Twelve coils, one round each tooth, drive an eight-pole rotor at up to 4,000 rpm. This part is one sheet of the stator core that carries their flux. A core has 96 sheets and is 48 mm long, so 960,000 are needed a year.

- The rotor is 25 mm across and needs an air gap of 0.5 mm.
- The core is bonded into a 52 mm bore.
- Each coil has twelve turns of wire, 0.8 mm over its enamel, on a 0.25 mm slot liner. A winding needle 2 mm across must pass into every slot from the bore.
- Three M3 screws run past the core at radius 24.5 mm, at 30, 150 and 270 degrees, where teeth stand.
- Insulators on the core's ends locate by pegs 1.9 mm across at radius 23.9 mm, at 90, 240 and 300 degrees.

At 960,000 a year the sheet comes from a progressive die. Flux alternates at 4 x 4,000 / 60 = 267 Hz, so thin electrical steel is needed to limit eddy currents. With 96 sheets in 48 mm each is 0.5 mm thick, and I take M400-50A.

The outside is 51.96 mm, for a bond line in the 52 mm bore, and the bore is 26 mm. Teeth are 3.2 mm wide, with tips that leave a slot mouth of 2.5 mm for the 2 mm needle. The slot's floor lies 21.6 mm from the axis, which leaves 4.4 mm of back iron behind it. Floor corners have a 0.6 mm radius.

Three notches 3.6 mm wide let the screws past, and three 2 mm holes take the pegs. All six lie behind teeth, where there is more iron than behind a slot.

The part in build123d (millimetres):

```python
"""Stator lamination."""

import math
from build123d import *

TIE_R = 24.5
TIE_ANGLES = (30, 150, 270)
TIE_CHANNEL_D = 3.6
SLOTS = 12
LAMINATION_T = 0.5
STATOR_D, STATOR_BORE, TOOTH_W, SLOT_FLOOR, SLOT_MOUTH, SLOT_CORNER = 51.96, 26, 3.2, 21.6, 2.5, 0.6
TIP_ROOT, TIP_EDGE = 14.3, 13.8  # where the tooth's tip leaves its flank, and where it ends at the slot's mouth
PEG_R = 23.9
PEG_ANGLES = (90, 240, 300)
PEG_HOLE = 2
SLOT_ANGLE = 360 / SLOTS


def polar(radius, degrees):
    return radius * math.cos(math.radians(degrees)), radius * math.sin(math.radians(degrees))


def circle_of(radius, angles, z=0):
    """Places on a circle, each turned so that its x points outward."""
    return [Location((*polar(radius, a), z), a) for a in angles]


def slot_corners(inset=0.0):
    """One flank of a slot that lies along x: its corner at the floor, and where it meets the tooth's tip."""
    half, flank = math.radians(SLOT_ANGLE / 2), TOOTH_W / 2 + inset
    side = lambda x: (x, x * math.tan(half) - flank / math.cos(half))
    return side(SLOT_FLOOR - inset), side(TIP_ROOT * math.cos(half) + flank * math.sin(half))


def slot_outline():
    """One slot about x, open to the bore, as corners (x, y, radius)."""
    floor, root = slot_corners()
    flank = [(STATOR_BORE / 2 - 1, SLOT_MOUTH / 2, 0), (TIP_EDGE, SLOT_MOUTH / 2, 0), (*root, 0), (*floor, SLOT_CORNER)]
    return [(x, -y, r) for x, y, r in flank] + flank[::-1]


def stator_outline(outer):
    """A ring with the teeth, the slots and the notches for the tie screws."""
    with BuildSketch() as slot:
        Polygon(*[c[:2] for c in slot_outline()], align=None)
        fillet(slot.vertices().group_by(Axis.X)[-1], SLOT_CORNER)
    with BuildSketch() as sketch:
        Circle(outer / 2)
        Circle(STATOR_BORE / 2, mode=Mode.SUBTRACT)
        with PolarLocations(0, SLOTS, SLOT_ANGLE / 2):
            add(slot.sketch, mode=Mode.SUBTRACT)
        with Locations(*circle_of(TIE_R + 1.5, TIE_ANGLES)):
            SlotCenterToCenter(3, TIE_CHANNEL_D, mode=Mode.SUBTRACT)
    return sketch.sketch


with BuildPart() as lamination:
    extrude(stator_outline(STATOR_D), amount=LAMINATION_T)
    with Locations(*circle_of(PEG_R, PEG_ANGLES)):
        Hole(PEG_HOLE / 2, 1)

result = lamination.part
```
